- Joins a welding torch mount to a robot's hollow tool flange.
- Datum: the flange's end face, x = 0, torch side positive.
- Flange: 61.96 mm spigot, from x = -5 to 0; eight M4 threads on a 56 mm circle, 8 deep, the first at 22.5°; a 4 mm dowel at 0°, radius 28, standing out 5 mm.
- The wrist's fixed cap lies behind x = -6 and must not be touched.
- Torch mount: flat, 98 mm across, 36 mm bore, four M5 screws on an 84 mm circle at 45°. They reach 8 mm in.
- A 30 mm cable passes through the middle.
- The torch should stay close to the wrist: 15 mm at most between the faces.
- Peak moment 50 N·m. Spatter and heat from the arc near by.
- One per robot, 4,000 a year.

Two different screw circles have to meet in a short length, so this is a plain ring with both patterns side by side. It is turned from aluminium tube, which keeps the tip light, then drilled and tapped.

The ring is 98 mm across like the mount, and 14 mm thick. A recess of 62 mm, 4 mm deep, drops over the spigot and centres it. The recess floor rests on the flange's end face, so the torch moves out by only 10 mm. The rim ends at x = -4, 2 mm clear of the fixed cap.

The M4 heads are sunk 4.5 mm, so the mount lies flat over them, with 5.5 mm of metal under each head. At 50 N·m the most loaded M4 screw sees about 2×50/(8×0.028) = 450 N, and the most loaded M5, which holds in the ring's own aluminium, about 2×50/(4×0.042) = 600 N.

The 42 mm bore passes the cable and leaves 3 mm of wall beside the sunk heads. A 4.05 mm hole for the dowel sets the torch's angle.

The model, in FreeCAD:

```python
"""Torch adapter. Z is the brief's x, torch side up; z = 0 is the end of the rim, at x = -4."""

import math
import FreeCAD as App
import Part
from FreeCAD import Vector

PITCH = {3: 0.5, 4: 0.7, 5: 0.8, 6: 1, 8: 1.25, 10: 1.5, 12: 1.75, 16: 2}
CLEAR = {3: 3.4, 4: 4.5, 5: 5.5, 6: 6.6, 8: 9, 10: 11, 16: 18}
SPOT = {3: 6.5, 4: 8, 5: 10, 6: 11, 8: 14, 10: 17.5, 16: 30}


def polar(r, angle):
    return r * math.cos(math.radians(angle)), r * math.sin(math.radians(angle))


def circle_of(count, pcd, start=0):
    return [polar(pcd / 2, start + 360 * k / count) for k in range(count)]


TOOL_SPIGOT, TOOL_SCREWS, TOOL_DOWEL = 62, circle_of(8, 56, 22.5), [(28, 0)]
TORCH_D = 98
TORCH_SCREWS = circle_of(4, 84, 45)

# (diameter, length) of each step, from z = 0 up
outer = [(TORCH_D, 14)]
bore = [(TOOL_SPIGOT, 4), (42, 10)]

# kind, z, places, diameter, depth below z, height cleared above z
TORCH_ADAPTER_CUTS = [
    ("spot", 9.5, TOOL_SCREWS, SPOT[4], 0, 4.5),  # a screw head's seat
    ("drill", 9.5, TOOL_SCREWS, CLEAR[4], 6, 0),
    ("ream", 14, TOOL_DOWEL, 4.05, 11, 0),
    ("tap", 14, TORCH_SCREWS, 5, 10, 0),
]


def turned(profile):
    """A profile of (diameter, position), revolved."""
    corners = [Vector(d / 2, 0, h) for d, h in profile]
    face = Part.Face(Part.makePolygon(corners + corners[:1]))
    return face.revolve(Vector(0, 0, 0), Vector(0, 0, 1), 360)


def cutter(kind, d, depth, above):
    """What one place of a machined feature takes away, under z = 0."""
    top = above + 0.5
    if kind == "tap":
        core, drilled = d - PITCH[d], depth + 2 * PITCH[d]
        return turned([(0, top), (d, top), (d, -depth), (core, -depth), (core, -drilled), (0, -drilled - 0.18 * core)])
    return Part.makeCylinder(d / 2, depth + top, Vector(0, 0, -depth))


def contour(steps, inside=False):
    """The (diameter, z) corners of a run of steps, with a lead-in on each edge that stands out."""
    sense, out, z = (-1 if inside else 1), [], 0
    for k, (d, length) in enumerate(steps):
        drops = [sense * (d - steps[j][0]) if 0 <= j < len(steps) else 9 for j in (k - 1, k + 1)]
        a, b = [0.3 if drop > 1 and length > 1 else 0 for drop in drops]
        out += ([(d - sense * 2 * a, z)] if a else []) + [(d, z + a), (d, z + length - b)] + ([(d - sense * 2 * b, z + length)] if b else [])
        z += length
    return out


part = turned(contour(outer) + contour(bore, inside=True)[::-1])
for kind, z, places, d, depth, above in TORCH_ADAPTER_CUTS:
    tool = cutter(kind, d, depth, above)
    part = part.cut([tool.translated(Vector(x, y, z)) for x, y in places])

result = part
Part.show(result)
```
